- The soft bed for the lower edge of a hardtop stored on end. There is one on each side of the stand.
- It covers three steel faces, all 35 mm wide: a level rail, a brace rising at 45 degrees, and a vertical upright just above its joint with the brace, 200 mm above the rail.
- Datum: the line where brace and rail meet. The level part runs 174 mm forward to a post; the slope is 283 mm long.
- The post has its own foam, 8 mm thick, above this pad.
- The top's edge is up to 120 mm deep and should lie on level foam.
- Load: 245 N in use, double that at rest.
- Damp garage, months under load. 6,000 a year.

One strip does all three faces, so there is no joint for the hardtop's edge to catch. It is closed-cell foam 8 mm thick, die cut from adhesive sheet as a straight piece 471 x 35 mm and bent by hand as it is stuck down.

The foam is bent, not creased, in the two corners: about 20 mm radius at the upright and 60 mm at the foot of the brace, measured at mid-thickness. The wide foot bend leaves a hollow about 5 mm deep behind it and still keeps some 139 mm of level foam in front of it, up to the post's foam. That is enough for a 120 mm edge. The upper end runs 24 mm up the upright, past the weld.

In use, 245 N on 120 x 35 mm is 58 kPa. Lasting dents at double that are to be tested.

CAD program (CadQuery, mm):

```python
"""Cradle pad. Origin: middle of the strip's upper end; +x runs down the upright, +z forward to the post.

The line where brace and rail meet is at x = 224, z = 196.
"""

from math import cos, hypot, radians, sin, tan
import cadquery as cq

TUBE_W = 35
TUBE_H = 18
WHEELBASE = 450  # front stem to rear stem
STEM_GAP = 20  # stem to the face of the upright or post
BRACE_RUN, BRACE_ANGLE = 200, 45  # along the rail to the toe of the brace
PAD_T = 8
PAD_RISE, PAD_TOP_R, PAD_FOOT_R = 24, 20, 60  # cradle pad: height above the brace, radii of its two bends
UPRIGHT_Y = WHEELBASE / 2 - STEM_GAP - TUBE_H / 2
FRONT_Y = UPRIGHT_Y - TUBE_H / 2
BRACE_RISE = BRACE_RUN * tan(radians(BRACE_ANGLE))
BRACE_L = hypot(BRACE_RUN, BRACE_RISE)


def cradle_path():
    """Down the upright and the brace, then along the rail to the post."""
    top, foot = (90 - BRACE_ANGLE, PAD_TOP_R), (BRACE_ANGLE, PAD_FOOT_R)  # angle, radius
    a, b = ((radius + PAD_T / 2) * tan(radians(angle / 2)) for angle, radius in (top, foot))
    return [PAD_RISE - a, top, BRACE_L - a - b, foot, 2 * FRONT_Y - BRACE_RUN - b]


result = cq.Workplane()
x, z, heading = 0, 0, 0
for step in cradle_path():
    plane = cq.Plane(origin=(x, 0, z), xDir=(0, 1, 0), normal=(cos(heading), 0, sin(heading)))
    section = cq.Workplane(plane).rect(TUBE_W, PAD_T)
    if isinstance(step, tuple):
        angle, radius = step
        run = section.revolve(angle, (0, radius), (-1, radius))
        turned = heading + radians(angle)
        x += radius * (sin(turned) - sin(heading))
        z += radius * (cos(heading) - cos(turned))
        heading = turned
    else:
        run = section.extrude(step)
        x += step * cos(heading)
        z += step * sin(heading)
    result = result.union(run, clean=False)
```
